Design the 1,000 ml bottle for an alcohol hand rub. It needs some headspace, a visible level and a grip for wet hands. Datum: the middle of its base; "ahead" is away from the bed.

It drops into a holder with an opening 87.4 mm deep and 80.4 mm wide. Side wires stand 17 to 26 mm ahead. It rests on two level 4 mm bars, whose middles run from 19 ahead and 42.2 out to 45.7 behind and 13 out.

A pump screws on, 4.5 mm behind the datum. The neck is SP-400, 33 mm: 32.1 over 29.7 mm, 6 threads an inch, rim at 210 mm. The pump's collar, 43 mm across, comes down to 188 mm. Its barrel is 16 mm across, and its tube ends 5.2 mm above the base plane.

Hands press the neck with 50 N. Yearly need: 50,000.

A hollow body with a narrow neck is a blow moulding. Uncoloured HDPE stands alcohol and shows the level.

The body is 86 x 79 mm, which leaves 0.7 mm a side in the holder. With 1 mm walls it holds about 1,090 ml to the brim. The front shoulder slopes at 45 degrees from 139 mm up. Corners are rounded 8 mm and the heel 5 mm, so that the wall doesn't thin too far as it stretches.

The base is pushed up 2 mm inside a 56 mm circle. The bars pass just outside that circle, so they bear on the flat rim. The floor then lies 3 mm up, 2.2 mm under the tube's end.

The neck wall is 1.4 mm, with two turns of thread. Below it a 43 mm boss ends at 187 mm, 1 mm short of the collar.

For grip, 82 low dots cover each side, clear of the side wires. The mould parts through the neck, so that the dots face its halves and release.

The model, in CadQuery:

```python
"""Bottle."""

from math import radians, tan
import cadquery as cq

BOTTLE_DEPTH, BOTTLE_WIDTH, BOTTLE_HEIGHT = 86, 79, 182
BOTTLE_DRAFT = 1
BOTTLE_WALL = 1
KNEE_Z, SHOULDER_ANGLE = 139, 45
CORNER_R, HEEL_R, KNEE_R, CROWN_R = 8, 5, 20, 10
PUSH_UP_D, PUSH_UP_TOP_D, PUSH_UP_H = 56, 30, 2
NECK_X = -4.5
BOSS_D, BOSS_TOP, BOSS_R, BLEND_R = 43, 187, 2, 2
NECK_TOP, NECK_WALL = 210, 1.4
DOT_D, DOT_H, DOT_PITCH, DOT_Z = 4, 0.45, 7.8, 20.5
DOT_ROWS = (17, 17, 17, 16, 15)
THREAD_D, NECK_D, PITCH, TURNS = 32.1, 29.7, 25.4 / 6, 2
THREAD_CREST, THREAD_R, FLANK = 1, 0.25, tan(radians(30))
THREAD_Z = NECK_TOP - 11


def corner_at(point):
    """Selects the corner of a sketch that lies at this point."""
    return cq.selectors.NearestToPointSelector((*point, 0))


def thread_ridge(root, crest, z):
    """A right-hand ridge between two radii that starts on +x at height z."""
    half = THREAD_CREST / 2 + abs(crest - root) * FLANK
    lower, upper = (crest, z - THREAD_CREST / 2), (crest, z + THREAD_CREST / 2)
    path = cq.Wire.makeHelix(PITCH, PITCH * TURNS, crest, center=cq.Vector(0, 0, z))
    section = (
        cq.Sketch()
        .polygon([(root, z - half), lower, upper, (root, z + half), (root, z - half)])
        .vertices(">X")
        .fillet(THREAD_R)
        .reset()
    )
    return cq.Workplane("XZ").placeSketch(section).sweep(path, isFrenet=True)


def bottle_form(inset, neck_d):
    """The bottle as a plain solid, its faces moved inward by inset."""
    x, top = BOTTLE_DEPTH / 2 - inset, BOTTLE_HEIGHT - inset
    knee = (x, KNEE_Z - inset * tan(radians(90 - SHOULDER_ANGLE) / 2))
    crown = (x - (top - knee[1]) / tan(radians(SHOULDER_ANGLE)), top)
    side = (
        cq.Sketch()
        .polygon([(-x, -HEEL_R), (x, -HEEL_R), knee, crown, (-x, top), (-x, -HEEL_R)])
        .vertices(corner_at(knee))
        .fillet(KNEE_R - inset)
        .reset()
        .vertices(">Y")
        .fillet(CROWN_R - inset)
        .reset()
    )
    above_base = cq.Workplane("XY", origin=(0, 0, inset)).box(
        2 * BOTTLE_DEPTH, 2 * BOTTLE_WIDTH, NECK_TOP, centered=(True, True, False)
    )
    form = (
        cq.Workplane("XZ")
        .placeSketch(side)
        .extrude(BOTTLE_WIDTH / 2 - inset, taper=BOTTLE_DRAFT)
        .intersect(above_base)
        .faces("<Y")
        .edges("not <Z")
        .fillet(CORNER_R - inset)
        .mirror("XZ", union=True)
        .faces("<Z")
        .edges()
        .fillet(HEEL_R - inset)
    )

    boss, root = (BOSS_D / 2 - inset, BOSS_TOP - inset), (neck_d / 2, BOSS_TOP - inset)
    neck_profile = (
        cq.Sketch()
        .polygon([(0, KNEE_Z), (boss[0], KNEE_Z), boss, root, (root[0], NECK_TOP), (0, NECK_TOP), (0, KNEE_Z)])
        .vertices(corner_at(boss))
        .fillet(BOSS_R - inset)
        .reset()
        .vertices(corner_at(root))
        .fillet(BLEND_R + inset)
        .reset()
    )
    neck = (
        cq.Workplane("XZ", origin=(NECK_X, 0, 0))
        .placeSketch(neck_profile)
        .revolve(360, (0, 0, 0), (0, 1, 0))
    )

    # the seam between the boss and the shoulder
    reach = BOSS_D / 2 + 0.5
    seam = cq.selectors.BoxSelector(
        (NECK_X - reach, -reach, KNEE_Z), (NECK_X + reach, reach, BOTTLE_HEIGHT + 1), boundingbox=True
    )
    push_up = cq.Solid.makeCone(PUSH_UP_D / 2, PUSH_UP_TOP_D / 2, PUSH_UP_H, pnt=cq.Vector(0, 0, inset))
    return form.union(neck).edges(seam).fillet(BLEND_R + inset).cut(push_up)


def neck_ridge(inset):
    """The neck's thread, moved inward by inset."""
    return thread_ridge(NECK_D / 2 - inset - 0.2, THREAD_D / 2 - inset, THREAD_Z).translate((NECK_X, 0, 0))


def bottle_outside():
    """The form with its neck thread and grip dots."""
    dot_r = (DOT_D**2 / 4 + DOT_H**2) / (2 * DOT_H)
    dot_y = BOTTLE_WIDTH / 2 + DOT_H - dot_r
    dots = (
        cq.Workplane("XY")
        .pushPoints([(NECK_X + column * DOT_PITCH, y, DOT_Z + row * DOT_PITCH)
                     for column, rows in enumerate(DOT_ROWS, -2) for row in range(rows)
                     for y in (-dot_y, dot_y)])  # the far side has the same dots
        .sphere(dot_r, combine=False)
    )
    return bottle_form(0, NECK_D).union(neck_ridge(0)).union(dots)


outside, room, groove = bottle_outside(), bottle_form(BOTTLE_WALL, NECK_D - 2 * NECK_WALL), neck_ridge(NECK_WALL + 0.45)

result = outside.cut(room).cut(groove)  # the blown wall follows the thread
```
